Behind a robot's column sit a circuit board, two connection blocks and a hood. One bracket on the column's floor is to hold them all. Datum: the floor and the column's vertical axis.

- Floor threads, M4: 46 mm behind the axis at ±34 mm, and 39 mm behind at ±49 mm.
- A 17 mm cable trunk rises through the floor 62 mm behind the axis, on the centre line. The rim of its clamp lies on the floor, 28 mm wide. A screwed-down ring of 58 mm diameter lies round the axis.
- Hood: four M5 spacers start 92 mm behind the axis, at ±48 mm, 52 and 104 mm up, and point backward. The hood's top is 181 mm up.
- Board: four standoffs on 77 × 59 mm, centred 84 mm up, in front.
- Blocks: two M3 screws each, 24 mm apart, 37 mm up, centred 40 mm to one side and 25 mm to the other, in front.

Somebody will lean on the hood: allow 100 N. 100 a year.

Everything hangs on one upright plane above a flat floor, so the bracket is an L of 4 mm mild steel, laser-cut and bent once. It is 112 mm wide and 124 mm high, with a 60 mm foot.

The trunk rises through the middle of that foot. I cut a gap 32 mm wide through the foot and 16 mm up the wall, which leaves two feet of 40 mm. They are weakest across their screw holes, where 70 mm is left: 100 N toward the column at the hood's top, 181 mm up, over 70 × 4²/6 mm³ gives 97 MPa, well within the 235 MPa of S235.

The thickness also suits pressed-in M5 nuts for the hood's spacers, in 6.4 mm holes, and pressed-in standoffs for the board, in 4.2 mm holes. The foot's holes are 5 mm for M4, so the bracket can be shifted a little before it is tightened.

CAD program (build123d, mm):

```python
"""Hood bracket. The origin is on the column's axis, 222 mm below the floor; z is up and -x is backward."""

import math
from collections import namedtuple
from build123d import *

X, Y, Z = Vector(1, 0, 0), Vector(0, 1, 0), Vector(0, 0, 1)
PITCH = {3: 0.5, 4: 0.7, 5: 0.8, 6: 1, 8: 1.25, 10: 1.5, 12: 1.5, 16: 1.5, 20: 1.5, 25: 1.5}
CLEAR = {3: 3.4, 4: 4.5, 5: 5.5, 6: 6.6, 8: 9, 10: 11}
LEAD_IN = 0.5
FLOOR_Z = 222
BRACKET_X, BRACKET_T, BRACKET_W, BRACKET_TOP, BRACKET_TOE = -92, 4, 112, 346, -32
BOARD_W = 86
BOARD_H = 68
BOARD_Z = 306
Cut = namedtuple("Cut", "kind d depth way at")  # kind: drill, tap, ream, seat (bored to fit) or spot (flat floor); at: the mouths


def facing(at, way):
    """The place of a round piece at a point, with its z along a way."""
    first = Y if abs(way.X) > 0.5 else X
    return Plane(Vector(at), x_dir=first - way * first.dot(way), z_dir=way).location


BRACKET_SCREWS = [(x, side * y) for x, y in ((-46, 34), (-39, 49)) for side in (1, -1)]
HOOD_SCREWS = [(y, z) for z in (326, 274) for y in (48, -48)]
BOARD_HOLES = [(x * (BOARD_W / 2 - 4.5), y * (BOARD_H / 2 - 4.5)) for x in (-1, 1) for y in (-1, 1)]
VALVE_Y = 40
JUNCTION_Y = -25
BLOCK_Z = 259
BLOCK_SCREWS = 24
BRACKET_CUTS = {
    "clinch nuts": Cut("drill", 6.4, BRACKET_T + 3, X, [(BRACKET_X, y, z) for y, z in HOOD_SCREWS]),
    "standoffs": Cut("drill", 4.2, BRACKET_T + 3, X, [(BRACKET_X, y, BOARD_Z + z) for y, z in BOARD_HOLES]),
    "block screws": Cut("drill", CLEAR[3], BRACKET_T + 3, X, [(BRACKET_X, y + side * BLOCK_SCREWS / 2, BLOCK_Z) for y in (VALVE_Y, JUNCTION_Y) for side in (1, -1)]),
}


def block(x0, x1, y0, y1, z0, z1, r=0, along=Axis.Z):
    with BuildPart() as part:
        with Locations((x0, y0, z0)):
            Box(x1 - x0, y1 - y0, z1 - z0, align=Align.MIN)
        if r:
            fillet(part.edges().filter_by(along) if along else part.edges(), r)
    return part.part


def turned(profile, at=(0, 0, 0), way=Z):
    """The closed profile of (radius, height) points, revolved; a third number rounds that corner."""
    with BuildPart() as part:
        with BuildSketch(Plane.XZ) as section:
            Polygon(*[corner[:2] for corner in profile], align=None)
            for corner in profile:
                if len(corner) > 2:
                    fillet(section.vertices().sort_by_distance(corner[:2])[0], corner[2])
        revolve(axis=Axis.Z)
    return facing(at, way) * part.part


def rod(d, length, at=(0, 0, 0), way=Z, draft=0):
    return turned([(0, 0), (d / 2, 0), (d / 2 - length * math.tan(math.radians(draft)), length), (0, length)], at, way)


def pilot_hole(cut):
    """Diameter and depth of the drilled hole under a thread or a reamed hole."""
    if cut.kind == "tap":
        return round(cut.d - PITCH[cut.d], 1), cut.depth + 2 * PITCH[cut.d]
    return round(cut.d - 0.2, 1), cut.depth + 1


def machine(cuts):
    """Takes holes and seats out of the piece being built."""
    for cut in cuts:
        r, floor = cut.d / 2, [(0, cut.depth)]
        if cut.kind in ("tap", "ream"):
            d, depth = pilot_hole(cut)
            floor = [(d / 2, cut.depth), (d / 2, depth), (0, depth + d / 2 * math.tan(math.radians(20)))]
        mouth = [(r + LEAD_IN, 0), (r, LEAD_IN)] if cut.kind == "seat" else [(r, 0)]
        hole = turned([(0, 0), *mouth, (r, cut.depth), *floor])
        add([facing(at, cut.way) * hole for at in cut.at], mode=Mode.SUBTRACT)


with BuildPart() as part:
    with BuildSketch(Plane.XZ) as section:
        Polygon((BRACKET_X, FLOOR_Z), (BRACKET_TOE, FLOOR_Z), (BRACKET_TOE, FLOOR_Z + BRACKET_T), (BRACKET_X + BRACKET_T, FLOOR_Z + BRACKET_T),
                (BRACKET_X + BRACKET_T, BRACKET_TOP), (BRACKET_X, BRACKET_TOP), align=None)
        fillet(section.vertices().sort_by_distance((BRACKET_X, FLOOR_Z))[1], BRACKET_T)
        fillet(section.vertices().sort_by_distance((BRACKET_X, FLOOR_Z))[0], 2 * BRACKET_T)
    extrude(amount=BRACKET_W / 2, both=True)
    add(block(BRACKET_X - 1, 0, -16, 16, FLOOR_Z - 1, FLOOR_Z + 16), mode=Mode.SUBTRACT)
    add([rod(5, BRACKET_T, (x, y, FLOOR_Z)) for x, y in BRACKET_SCREWS], mode=Mode.SUBTRACT)
    machine(BRACKET_CUTS.values())

result = part.part
```
